A toothed hub links a motor shaft to the friction disc of its holding brake and must carry 14 N m both ways while the 4 mm thick disc slides freely along it. The shaft offers a 25.03 mm seat, 22 mm long from a shoulder, with an 8 × 7 × 20 mm key; the disc runs between 15.2 and 19.2 mm from that shoulder. The hub enters the brake from the shoulder's side, far end first, through a 47 mm bore, a 40 mm bearing already on the shaft must fit through the disc ahead of it, no more than 0.4 degrees of play is allowed at the teeth, and the yearly need is 20,000.

The bearing sets the tooth size: the disc's bore must exceed 40, and the hub must stay under 47. The spline DIN 5480 45 × 1.5 × 28 fits between them, with a disc bore of 42 and hub tips of 44.7. Teeth and keyway run straight through, so they can be pressed from powder and sintered; only the bore and the lead-in are turned.

- The teeth are 0.12 thinner than their gaps, which lets the disc slide and gives 0.33 degrees of play.
- If half the teeth bear, 14 N m puts about 9 MPa on them over the disc's 4 mm.
- The bore is 25, which grips the seat by 0.03, so the hub itself has no play. The key carries the torque.
- The keyway is 3.3 deep and leaves 5 mm under the tooth roots.
- The length of 22 fills the seat. The far end has a 1 mm cone so that the teeth find the disc.

The part in build123d (millimetres):

```python
"""Brake hub."""

import math
from build123d import *

STOCK = 0.5  # left in the sintered bore for turning, on the diameter
LEAD = 0.5  # lead-in chamfer
KEY_W = 8
HUB_KEYWAY_DEPTH = 3.3
BRAKE_SEAT_D = 25
SPLINE_D, SPLINE_MODULE, SPLINE_TEETH, SPLINE_PLAY = 45, 1.5, 28, 0.12  # DIN 5480 45 x 1.5 x 28; 0.3 degrees of backlash
SPLINE_L, SPLINE_LEAD = 22, 1


def polar(radius, angle):
    return radius * math.cos(math.radians(angle)), radius * math.sin(math.radians(angle))


def outline(points, plane=Plane.XY):
    """A closed outline through points; a third number rounds that corner."""
    with BuildSketch() as flat:
        with BuildLine():
            Polyline(*[p[:2] for p in points], close=True)
        make_face()
        for x, y, radius in (p for p in points if len(p) > 2):
            fillet(flat.vertices().sort_by_distance((x, y, 0))[0], radius)
    return plane * flat.sketch


def section(points):
    """Half the section of a round piece, through (radius, z) points."""
    return outline(points, Plane.XZ)


def chips(profile, radius, z):
    """The section that is turned away from a profile, out to a radius and a height."""
    corners = [(profile[-1][0], z)] if radius == profile[-1][0] else [(radius, profile[-1][1]), (radius, z)]
    return section([*profile, *corners, (profile[0][0], z)])


SPLINE_TIP_D, SPLINE_ROOT_D, DISC_BORE = (SPLINE_D - share * SPLINE_MODULE for share in (0.2, 2.2, 2))


def spline(outer, inner, play=0):
    """Involute teeth of 30 degrees between two diameters, thinner by play."""
    pitch, pressure = SPLINE_MODULE * SPLINE_TEETH, math.radians(30)
    thickness = SPLINE_MODULE * math.pi / 2 + (SPLINE_D - pitch - 1.1 * SPLINE_MODULE) * math.tan(pressure) - play
    involute = lambda angle: math.tan(angle) - angle
    half = lambda d: math.degrees(thickness / pitch + involute(pressure) - involute(math.acos(pitch * math.cos(pressure) / d)))
    flank, step = (inner, (inner + outer) / 2, outer), 360 / SPLINE_TEETH
    with BuildSketch() as flat:
        with BuildLine():
            for turn in (k * step for k in range(SPLINE_TEETH)):
                rising, falling = ([polar(d / 2, turn + side * half(d)) for d in flank] for side in (-1, 1))
                ThreePointArc(*rising)
                ThreePointArc(rising[-1], polar(outer / 2, turn), falling[-1])
                ThreePointArc(*falling[::-1])
                ThreePointArc(falling[0], polar(inner / 2, turn + step / 2), polar(inner / 2, turn + step - half(inner)))
        make_face()
    return flat.sketch


HUB_BORE = [(BRAKE_SEAT_D / 2 + LEAD, 0), (BRAKE_SEAT_D / 2, LEAD), (BRAKE_SEAT_D / 2, SPLINE_L + 0.5)]
HUB_LEAD = [(SPLINE_ROOT_D / 2 - 0.2, SPLINE_L), (SPLINE_TIP_D / 2 + 0.2, SPLINE_L - SPLINE_LEAD)]


def hub_blank():
    """As sintered, with stock in the bore; the keyway is 8 JS9."""
    with BuildPart() as blank:
        with BuildSketch():
            add(spline(SPLINE_TIP_D, SPLINE_ROOT_D, SPLINE_PLAY))
            Circle((BRAKE_SEAT_D - STOCK) / 2, mode=Mode.SUBTRACT)
            RectangleRounded(KEY_W, BRAKE_SEAT_D / 2 + HUB_KEYWAY_DEPTH, 0.3, align=(Align.CENTER, Align.MIN), mode=Mode.SUBTRACT)
        extrude(amount=SPLINE_L)
    return blank.part


with BuildPart() as hub:
    add(hub_blank())
    revolve(section([(0, 0), *HUB_BORE, (0, SPLINE_L + 0.5)]), Axis.Z, mode=Mode.SUBTRACT)
    revolve(chips(HUB_LEAD, SPLINE_D, SPLINE_L + 1), Axis.Z, mode=Mode.SUBTRACT)

result = hub.part
```
